Drive electronics in a lunar rover sit below deck openings of 270 × 480 mm, and each opening needs a lid that keeps dust out and bears a suited rider's 450 N. The lid lies on a foam gasket that is 2 mm thick when squeezed, and is held by six M6 screws, three along each short side of the opening: 80 mm apart, in rows 504 mm apart. Two square tubes, 20 mm wide and 460 mm long, are welded under it along the opening, 100 mm to either side of its middle; eight lids are needed a year.

With screws only at the short ends, a gloved astronaut has six to undo, but the long sides must press the foam by stiffness alone. That is the work of the two tubes below, so the lid itself can stay a plain sheet: 3 mm 5052, laser-cut, which welds to them.

If somebody steps on the middle, the sheet alone would see 450 × 504 / 4 = 56,700 N mm on a section of 318 × 3² / 6 = 477 mm³, or 119 MPa. The tubes bring that well down.

The lid is 318 × 528 mm, a lap of 24 mm all round. That puts each screw in the middle of the gasket's band, with foam on both sides of it. Corners are rounded to 12 mm for the suits. The holes are 7.5 mm, so that the lid drops on although the nuts have moved a little in welding.

The part in CadQuery (millimetres):

```python
"""Deck hatch."""

import cadquery as cq

COVER_HOLE = 7.5
SKIN = 3
HATCH = (270, 480)
HATCH_LAP = 24


def hatch_screws(y=0):
    return [(x, y + side * (HATCH[1] + HATCH_LAP) / 2) for x in (-80, 0, 80) for side in (-1, 1)]


size = HATCH
screws = hatch_screws()

lid = (
    cq.Workplane("XY")
    .box(size[0] + 2 * HATCH_LAP, size[1] + 2 * HATCH_LAP, SKIN, centered=(True, True, False))
    .edges("|Z")
    .fillet(12)
    .faces(">Z")
    .workplane(origin=(0, 0, SKIN))
    .pushPoints(screws)
    .hole(COVER_HOLE)
)

result = lid
```
